A roller deck has a hollow side guide made of two shells. This is the inner one, along which totes slide. Datum: first roller's axis, x rearward, z up; y from the guide's middle plane toward the rollers.

- Rubbing face at y = 25.
- Rollers: seven, 60 mm in diameter, pitch 100. They pass through the face; gaps may not admit a finger (4 mm at most).
- Guards between the rollers: tops at z = −2. Ahead of the first roller and behind the last, sills pass under the face at x = −34 and 669, up to z = −3. Close behind the rear one, at x = 670 to 671, a tray's rim stands up to z = −26; the tray is drawn out rearward under the lining.
- Outer shell: 3 mm wall, top at z = 90, falling on a 420 radius from x = 485. Its rear end rakes back 19 degrees from x = 678, z = −48. Its rim ends at y = 17.5, in a 30 degree bevel. The two shells are joined permanently, without a visible step.
- Front cover ends at x = −102.
- Six ribs, 12 thick, reach y = 13.2 at the top: x = −88, 50, 150, 350, 450, 642.
- Wiped daily; 100 a year.

The lining is a long, shallow dish, only about 20 mm deep, so it is vacuum formed on its side from ABS with 1 degree of draft and 3 mm of wall. Like material lets it be bonded to the outer shell and painted with it.

Its top and raked end follow the outer shell, set in by that shell's wall and a thin bond line. A lip runs 12 mm under the outer rim, and both shells share the 30 degree bevel, so the seam lies in a slope that can be filled and sanded.

The lower edge is routed. Arches of 32.5 mm radius leave 2.5 mm round each roller, too little for a finger. Between them the edge lies at z = 0, 2 mm above the guards, and it stays there beyond the end rollers, 3 mm above the sills. Behind x = 671 it drops to −24, so that the tray's rim passes 2 mm below it when the tray is drawn out.

The lip has six notches, 12.3 mm wide and 8 mm deep. They fit over the ribs and set the lining's place along the guide.

The model, in build123d:

```python
"""Right lining. x and z run from the floor under the drive axle, so the first roller's axis lies at x = -270, z = 660.
y runs from the guide's middle plane away from the rollers, so the rubbing face lies at y = -25.
The functions draw the left lining, its mirror image, with the face at y = 25."""

import functools
import math
from build123d import *

WALL = 3  # ABS after forming
DRAFT = 1  # degrees
LEAN = math.tan(math.radians(DRAFT))
SEAM = 2
GLUE_LINE = 0.15
DECK_Z, DECK_TOP = 612, 750
BEVEL_H, BEVEL_ANGLE, CREASE_R = 16, 30, 6  # of the rim, outside and inside
BEVEL_RUN = math.tan(math.radians(BEVEL_ANGLE))
GUIDE_W = 52
LINING_FACE, LINING_LAP = 25, 12  # from a guide's middle; its inner wall is a shell of its own, which laps under the outer one
GUIDE_RIM = LINING_FACE - (BEVEL_H - WALL) * BEVEL_RUN
LINING_RIM = GUIDE_RIM - LINING_LAP
GUIDE_TRIM = 6  # trimmed off the rims after forming
DECK_SEAM_X = -371
TIP_FROM, TIP_R, TIP_FOOT, TIP_RAKE, TIP_CORNER = 215, 420, 408, 19, 22
ROLLERS, ROLLER_D, ROLLER_PITCH, ROLLER_FIRST, ROLLER_Z = 7, 60, 100, -270, 660
ROLLER_X = [ROLLER_FIRST + k * ROLLER_PITCH for k in range(ROLLERS)]
ROLLER_GAP = 2.5
GUARD_X = [x + ROLLER_PITCH / 2 for x in ROLLER_X[:-1]]  # finger guards
SADDLE_X, TIP_SADDLE_X = (-358, *GUARD_X[:2], *GUARD_X[3:5]), 372
SADDLE_T = 12
TENON_DEPTH = 8
TENON_PLAY = 0.3
RAIL_X = (-431, 400)
REAR_SILL = (RAIL_X[1], 362, 673)
SPILL_LAP = 634


def block(xs, ys, zs, mode=Mode.ADD):
    with Locations((sum(xs) / 2, sum(ys) / 2, sum(zs) / 2)):
        Box(abs(xs[1] - xs[0]), abs(ys[1] - ys[0]), abs(zs[1] - zs[0]), mode=mode)


def window(us, vs, r, mode=Mode.ADD):
    with Locations((sum(us) / 2, sum(vs) / 2)):
        RectangleRounded(abs(us[1] - us[0]), abs(vs[1] - vs[0]), r, mode=mode)


def bevel(body, edges, height, wall, top=None, side=None):
    """Bevels the edges of a rim's top or of its side, or with a wall those of the room in it, and rounds both creases for forming."""
    angle = math.radians(BEVEL_ANGLE)
    height -= wall * (math.sin(angle) + math.cos(angle) - 1) / math.sin(angle)
    chamfer(edges, *((height * BEVEL_RUN, height) if top else (height, height * BEVEL_RUN)), reference=top or side)
    normals = {}
    for face in body.faces():
        for edge in face.edges():
            normals.setdefault(edge, []).append(face.normal_at(edge @ 0.5))
    fillet([edge for edge, (a, b) in normals.items() if BEVEL_ANGLE - 5 < a.get_angle(b) < 95 - BEVEL_ANGLE], CREASE_R - wall)


def guide_outline(inset, past):
    """A guide from the side, as (x, z), set in from its top and its raked end; past runs it on at its open edges."""
    low, front, rake = DECK_Z - past, DECK_SEAM_X + SEAM / 2 - past, math.radians(TIP_RAKE)
    end = [(TIP_FOOT - inset / math.cos(rake) + (z - DECK_Z) * math.tan(rake), z) for z in (DECK_TOP, low)]
    with BuildSketch() as side:
        with BuildLine():
            fall = CenterArc((TIP_FROM, DECK_TOP - TIP_R), TIP_R - inset, 90, -40)
            Polyline(fall @ 0, (front, DECK_TOP - inset), (front, low), ((fall @ 1).X, low), fall @ 1)
        make_face()
        Polygon(*end, (2 * TIP_FOOT, low), align=None, mode=Mode.SUBTRACT)
        fillet(side.vertices().sort_by(Axis.X)[-1], TIP_CORNER - inset)
    return side.sketch


@functools.cache
def lining_body(wall, past):
    """The inner shell of the left guide as a solid, or with a wall the room in it. It is smaller all round by the outer one's wall."""
    step = WALL + GLUE_LINE + (LINING_FACE - LINING_RIM) * LEAN
    with BuildPart() as body:
        extrude(Plane.XZ.offset(past - LINING_RIM) * guide_outline(step + wall - past * LEAN, past), LINING_FACE - wall - LINING_RIM + past, dir=(0, 1, 0), taper=DRAFT)
        side = body.faces().sort_by(Axis.Y)[-1]
        bevel(body, rim_edges(side), BEVEL_H - step, wall, side=side)
    return body.part


def rim_edges(side):
    """The edges of a guide's side along its top and its end."""
    return [edge for edge in side.edges() if edge.center().Z > DECK_Z and edge.center().X > DECK_SEAM_X]


def lining_cut():
    """What the guide's inner wall gives up to the rollers, the finger guards, the deck frame and the spill tray, as (x, z)."""
    with BuildSketch() as cut:
        window((DECK_SEAM_X - 30, REAR_SILL[0] + 1), (DECK_Z - 12, ROLLER_Z), 4)
        window((0, TIP_FOOT + 30), (DECK_Z - 12, SPILL_LAP + SEAM), 4)
        with Locations(*[(x, ROLLER_Z) for x in ROLLER_X]):
            Circle(ROLLER_D / 2 + ROLLER_GAP)
        fillet([v for v in cut.vertices() if v.Y > SPILL_LAP and any(abs(v.X - x) < ROLLER_D / 2 + 2 * ROLLER_GAP for x in ROLLER_X)], 2)
    return cut.sketch


@functools.cache
def lining_shell():
    """The inner shell of the left guide. Its lip is bonded under the outer shell's top, and is notched for the ribs, here called saddles."""
    half = (SADDLE_T + TENON_PLAY) / 2
    with BuildPart() as shell:
        add(lining_body(0, GUIDE_TRIM))
        add(lining_body(WALL, GUIDE_TRIM + 1), mode=Mode.SUBTRACT)
        block((DECK_SEAM_X + SEAM / 2, 2 * TIP_FOOT), (LINING_RIM, GUIDE_W), (DECK_Z, 2 * DECK_TOP), Mode.INTERSECT)
        extrude(Plane.XZ * lining_cut(), -GUIDE_W, mode=Mode.SUBTRACT)
        for x in (*SADDLE_X, TIP_SADDLE_X):
            block((x - half, x + half), (0, LINING_RIM + TENON_DEPTH), (ROLLER_Z, DECK_TOP), Mode.SUBTRACT)
    return shell.part


with BuildPart() as lining:
    add(lining_shell().mirror(Plane.XZ))

result = lining.part
```
